- Job: inside a welded steel drum that carries a vacuum pump, give the pump's four legs their footing.
- Datum: drum axis and floor. The drum's bore is 294 mm. Its top plate, at 187 to 197 mm, guides the legs.
- Legs: centres at (±89, ±80) mm. Each has a 31.9 mm body whose shoulder stands at 159.5 mm, and below it a spigot of 23.9 mm, 9 mm long with a 1 mm chamfer.
- An M12 screw with a 35 mm washer pulls each leg down from below.
- A hand hole in the drum ends at 148.5 mm; keep above it.
- A cup of 130 mm diameter must pass down through the middle for service.
- Worst load: a seized rotor pushes each spigot sideways with about 32 kN.
- Indoors; 120 a year.

The legs need a stiff plate near the drum's wall and an open middle, so this is a flat ring, laser-cut from 10 mm S235 and welded into the drum. It is 293 mm across, because at 294 mm, the same as the drum's bore, it would have no room to slide in; the weld fills the 0.5 mm gap all round.

Thickness comes from the crash load. Each spigot bears over about 8 mm of its 24 mm hole: 32,000 / (24 x 8) = 167 MPa, under the steel's 235. A 6 mm ring would leave 5.5 mm of contact and reach 242 MPa.

The 190 mm bore passes the cup with 30 mm to spare all round and still leaves 7 mm of plate inside each washer.

Welding pulls the ring out of true, so the holes are bored afterwards, in line with those in the top plate. A 32 mm seat, only 0.5 mm deep, gives each leg's shoulder a clean face at the right height. The seats stay free of powder coat.

CAD program (OpenSCAD, mm):

```openscad
// Pedestal ring. z = 0 is its underside, 150 mm above the floor. The legs stand on it; their seats are bored in line with the top's holes after welding.

$fn = 360;
eps = 0.01;

function corners(x, y) = [[x / 2, y / 2], [-x / 2, y / 2], [-x / 2, -y / 2], [x / 2, -y / 2]];

CENTRE = [[0, 0]];
PEDESTAL_BORE = 294;
WELD_GAP = 0.5;  // all round, so that the ring slides into the drum
PEDESTAL_RING_OUTSIDE = PEDESTAL_BORE - 2 * WELD_GAP;
PEDESTAL_RING_BORE = 190;
PEDESTAL_RING_LENGTH = 10;
LEG_SEAT = 9.5;
LEG_OUTSIDE = 32;
LEGS = corners(178, 160);
LEG_FOOT_OUTSIDE = 24;

module disc(d, z0, z1, at = CENTRE) {
    for (p = at)
        translate([p[0], p[1], z0])
            cylinder(d = d, h = z1 - z0);
}

difference() {
    disc(PEDESTAL_RING_OUTSIDE, 0, PEDESTAL_RING_LENGTH);
    disc(PEDESTAL_RING_BORE, -eps, PEDESTAL_RING_LENGTH + eps);
    disc(LEG_OUTSIDE, LEG_SEAT, PEDESTAL_RING_LENGTH + eps, LEGS);
    disc(LEG_FOOT_OUTSIDE, -eps, LEG_SEAT + eps, LEGS);
}
```
